This part is the foot of a robotic hand's forearm and the place where its five air lines enter. Datum: the stand's centreline at the underside, x to the front, z up.

- Below: a flat board, with M3 screws at x = -15 and 12, y = ±31.5, reaching 8 mm in.
- Above: two forearm shells, 2.5 mm thick. Their foot outline runs from x = -34.5 to 29, is 73 wide and has R21 corners. One M3 screw per flank enters square to it, at x = -2.5 and 7 mm above the shells' foot. The flanks lean in 5.9°, and the screw's seat lies 5.1 mm inside their skin.
- Air: five brass hexagon sleeves, 8 across flats and 10 long, tapped M5. Each takes a fitting at both ends, 10 across flats and 16.7 long. The 4 mm tubes then turn upward at 20 mm radius.

A push on the hand puts 0.36 N·m on the top. The inner fittings must stay within reach for service. The shells' foot may stand up to 45 mm above the datum; five a year, used indoors.

Five a year with this much inside detail suits a PLA print, made upright on its underside. The bottom is left open, so with the board off the inner fittings can be reached.

The ports stand at four corners and the centre, 40 mm apart across and 23 mm in height, which sets a 39 mm tall collar. Hexagonal holes, 0.1 mm larger all round, keep the sleeves from turning and leave room for epoxy. The port wall is 9.6 mm thick, so a 10 mm sleeve stands 0.4 mm proud and the outer fitting seals on brass. Round reliefs of 12.2 mm clear the inner fittings' corners where the cavity curves in.

Elsewhere the wall is 5 mm. Two ears rise inside the shells and carry the side screws' inserts; 45° corbels under them print without support. Lips at front and back locate the shells. Four 9 mm bosses take the board's screws.

CAD program (CadQuery, mm):

```python
"""Collar. Open underneath, where the inner fittings are plugged and released with the board off"""

import math
import cadquery as cq

BOARD = 200
COLLAR_BACK, COLLAR_FRONT = -34.5, 29
COLLAR_W = 73
COLLAR_R = 21
COLLAR_H = 39
COLLAR_LINE_Z, COLLAR_LINE = 15, 0.2  # fine level line round it
COLLAR_WALL = 5
PORT_FACE = 30
PORT_FACE_W = 54
PORT_WALL = 9.6  # thinner than the sleeves are long, so that the fittings seal on brass
PORT_Y, PORT_RISE, PORT_Z = 20, 11.5, 20  # four corners about the centre port
PORT_BOND = 0.1  # epoxy round each sleeve
PORT_ROOM = 12.2  # clears an inner fitting's corners
LIP_W, LIP_H = 46, 3  # a lip enters each shell
EAR_L, EAR_T, EAR_H = 11, 8.5, 12  # carries a foot screw's insert
BASE_BOSS, BASE_BOSS_H, BASE_HOLE_L = 9, 11.5, 9.5
BASE_SCREWS = [(x, y) for x in (-15, 12) for y in (-31.5, 31.5)]
FOREARM_H = 91.5
WRIST_BACK, WRIST_FRONT = COLLAR_BACK, -9
WRIST_W = 54
WRIST_R = 1.5
SHELL_WALL = 2.5
TAB_T = 2  # each shell reaches under the other with two tabs
PLAY = 0.3  # at each face of printed pieces that slide together
CORE_INSET = SHELL_WALL + TAB_T + 2 * PLAY  # the flanks of the collar's ears lie this far inside the shells' skin
FOOT_SCREW = (-2.5, 7)  # x, z
SIDE_LEAN = math.atan((COLLAR_W - WRIST_W) / 2 / FOREARM_H)
SLEEVE_HEX = 8
FITTING_HEX_H = 5.5
SLEEVE_X = PORT_FACE - PORT_WALL  # it goes in until the inner fitting meets the wall
PORTS = {"Thumb": (1, 1), "Index": (1, -1), "Middle": (0, 0), "Ring": (-1, -1), "Little": (-1, 1)}  # column, row
INSERT_HOLE = {2: 3, 3: 4}  # as the inserts' sheet asks; their knurls are larger, and melt in
INSERT_HOLE_L = {2: 4.5, 3: 6.7}
LEAD_IN = 0.3


def side_screw(x, z, side, depth=0.0):
    """A screw's seat on the forearm's leaning flank, or that far under it."""
    normal = cq.Vector(0, side * math.cos(SIDE_LEAN), math.sin(SIDE_LEAN))
    seat = cq.Vector(x, side * (COLLAR_W / 2 - z * math.tan(SIDE_LEAN)), z)
    return cq.Plane(seat - normal * depth, cq.Vector(1, 0, 0), normal).location


def foot_screws(depth=0.0):
    return [side_screw(*FOOT_SCREW, side, depth) for side in (-1, 1)]


def base_screws(z=0.0):
    return [cq.Location((x, y, z), (180, 0, 0)) for x, y in BASE_SCREWS]


def insert_holes(places, d, length=None):
    """Blind holes for heat-set inserts, each with a lead-in."""
    r, length = INSERT_HOLE[d] / 2, length or INSERT_HOLE_L[d]
    hole = (
        cq.Workplane("XZ")
        .polyline([(0, 0), (r + LEAD_IN, 0), (r, -LEAD_IN), (r, -length), (0, -length)])
        .close()
        .revolve(360, (0, 0, 0), (0, 1, 0))
        .val()
    )
    return cq.Compound.makeCompound([hole.moved(place) for place in places])


def forearm_section(z, inset):
    """The forearm's outline at height z, that far inside its skin."""
    share = z / FOREARM_H
    foot, wrist = (COLLAR_BACK, COLLAR_FRONT, COLLAR_W, COLLAR_R), (WRIST_BACK, WRIST_FRONT, WRIST_W, WRIST_R)
    back, front, width, radius = (a + (b - a) * share for a, b in zip(foot, wrist))
    return (
        cq.Sketch()
        .push([((back + front) / 2, 0)])
        .rect(front - back - 2 * inset, width - 2 * inset)
        .reset()
        .vertices()
        .fillet(max(radius - inset, PLAY))
        .reset()
        .moved(cq.Location((0, 0, z)))
    )


def forearm_loft(inset=0.0):
    return (
        cq.Workplane("XY")
        .placeSketch(forearm_section(0, inset), forearm_section(FOREARM_H, inset))
        .loft(ruled=True)
    )


def collar_outline(inset=0.0):
    return (
        forearm_section(0, inset)
        .push([(PORT_FACE - inset - COLLAR_R / 2, 0)])
        .rect(COLLAR_R, PORT_FACE_W - 2 * inset)
        .reset()
        .clean()
    )


lips = (
    cq.Workplane("XY")
    .box(2 * COLLAR_W, LIP_W, LIP_H, centered=(True, True, False))
    .intersect(forearm_loft(SHELL_WALL + PLAY))
)

ear_foot = COLLAR_W / 2 - CORE_INSET / math.cos(SIDE_LEAN)
ear_top = ear_foot - EAR_H * math.tan(SIDE_LEAN)
ears = (
    cq.Workplane("YZ", origin=(FOOT_SCREW[0], 0, 0))
    .polyline([(-ear_foot, 0), (ear_foot, 0), (ear_top, EAR_H), (-ear_top, EAR_H)])
    .close()
    .extrude(EAR_L / 2, both=True)
    .edges("not (|X or |Y)")
    .chamfer(2 * LEAD_IN)
)

ear_inside = COLLAR_W / 2 - CORE_INSET - EAR_T - 1
corbels = (  # a corbel carries each ear
    cq.Workplane("YZ", origin=(FOOT_SCREW[0], 0, 0))
    .polyline([
        (ear_inside, COLLAR_H), (COLLAR_W / 2, COLLAR_H - COLLAR_W / 2 + ear_inside),
        (COLLAR_W / 2, 2 * COLLAR_H), (ear_inside, 2 * COLLAR_H),
    ])
    .close()
    .extrude(EAR_L / 2, both=True)
    .mirror("XZ", union=True)
)
port_wall = cq.Workplane("XY", origin=(SLEEVE_X, 0, 0)).box(
    PORT_WALL, COLLAR_W, COLLAR_H, centered=(False, True, False)
)
bosses = cq.Workplane("XY").pushPoints(BASE_SCREWS).circle(BASE_BOSS / 2).extrude(BASE_BOSS_H)
room = (
    cq.Workplane("XY")
    .placeSketch(forearm_section(0, COLLAR_WALL))
    .extrude(COLLAR_H + EAR_H)
    .cut(port_wall)
    .cut(corbels)
    .cut(bosses)
)

line = (
    cq.Workplane("XY")
    .rect(BOARD, BOARD)
    .extrude(2 * COLLAR_LINE)
    .cut(cq.Workplane("XY").placeSketch(collar_outline(COLLAR_LINE)).extrude(2 * COLLAR_LINE))
    .translate((0, 0, COLLAR_LINE_Z))
)

inner_face = cq.Plane(origin=(SLEEVE_X, 0, 0), xDir=(0, 0, 1), normal=(1, 0, 0))  # x up, y to the right
ports = [(PORT_Z + row * PORT_RISE, -column * PORT_Y) for column, row in PORTS.values()]
sleeve_hex = SLEEVE_HEX + 2 * PORT_BOND
sleeves = (  # hexagon holes keep the sleeves from turning
    cq.Workplane(inner_face)
    .pushPoints(ports)
    .polygon(6, sleeve_hex, circumscribed=True)
    .extrude(PORT_WALL)
)
lead_in = (
    cq.Workplane("XY")
    .polygon(6, sleeve_hex + 2 * LEAD_IN, circumscribed=True)
    .workplane(offset=LEAD_IN)
    .polygon(6, sleeve_hex, circumscribed=True)
    .loft(ruled=True)
    .val()
)
sleeve_lead_ins = (
    cq.Workplane(inner_face)
    .pushPoints(ports)
    .eachpoint(lambda place: lead_in.moved(place), useLocalCoordinates=True)
)
fitting_room = (
    cq.Workplane(inner_face)
    .pushPoints([(x, y) for x, y in ports if y])
    .circle(PORT_ROOM / 2)
    .extrude(-(LEAD_IN + FITTING_HEX_H))
)

top = cq.Location((0, 0, COLLAR_H))
collar = (
    cq.Workplane("XY")
    .placeSketch(collar_outline())
    .extrude(COLLAR_H)
    .cut(line)
    .union(lips.translate((0, 0, COLLAR_H)))
    .union(ears.translate((0, 0, COLLAR_H)))
    .cut(room)
    .cut(sleeves)
    .cut(sleeve_lead_ins)
    .cut(fitting_room)
    .cut(insert_holes([top * p for p in foot_screws(CORE_INSET)], 3))
    .cut(insert_holes(base_screws(), 3, BASE_HOLE_L))
)

result = collar
```
